On a vacuum valve, a loose line flange pulls on the pipe end's collar through this ring. 6,000 are needed a year.

- Collar: 43.9 mm outside, with a half-round groove of 1 mm radius centred on a 44 mm circle.
- Flange: slides on over the collar first. Its recess is 46.2 mm across and 3 mm deep, with a 1 mm corner radius, and closes over the ring.
- Load: four line bolts pull about 10 kN through it, along the pipe.
- It is fitted by hand at the collar's end, and comes off again for service.
- Damp room air outside the seal, bake-out to 100 °C.

The ring must open over the collar and close again, which asks for spring wire. I coil it from 2 mm type 301, which needs no plating in damp air.

Round wire fills both the half-round groove and the flange's corner, so the load spreads along its whole length. In the groove the ring covers 340°, about 131 mm. In shear that gives 10,000 N / (131 × 2 mm²) = 38 MPa, so strength is no concern.

Seated, it measures 42 mm inside and 46 mm outside. A ring coiled to that size would have no grip in the groove, and one more than 0.2 mm over would not enter the flange's recess. So I coil it 10° further, to 350°, from the same length of wire: 40.7 mm inside when free, which is how the program draws it. It then opens by 3.2 mm to pass the collar. That bends the wire to about 1,200 MPa at most, below the tensile strength of about 1,600 MPa that spring-hard wire of this size has. Once seated, the 20° gap leaves nearly 8 mm between wire centres at the ends, enough to get a tool under one of them. Under load it cannot spring out, because the flange's recess leaves only 0.1 mm around it.

CAD program (FreeCAD, mm):

```python
"""Retaining ring, drawn free, as it is coiled; it sits opened in the groove."""

import FreeCAD as App
import Part
from FreeCAD import Vector

WIRE = 2
RING_D = 44  # seated, as is the gap
RING_GAP = 20
RING_FREE = 10  # coiled so many degrees further than it sits

seated_arc = 360 - RING_GAP
free_arc = seated_arc + RING_FREE
free_d = RING_D * seated_arc / free_arc  # the same length of wire

circle = Part.makeCircle(WIRE / 2, Vector(free_d / 2, 0, 0), Vector(0, -1, 0))
profile = Part.Face(Part.Wire([circle]))
ring = profile.revolve(Vector(0, 0, 0), Vector(0, 0, 1), free_arc)

result = ring
Part.show(result)
```
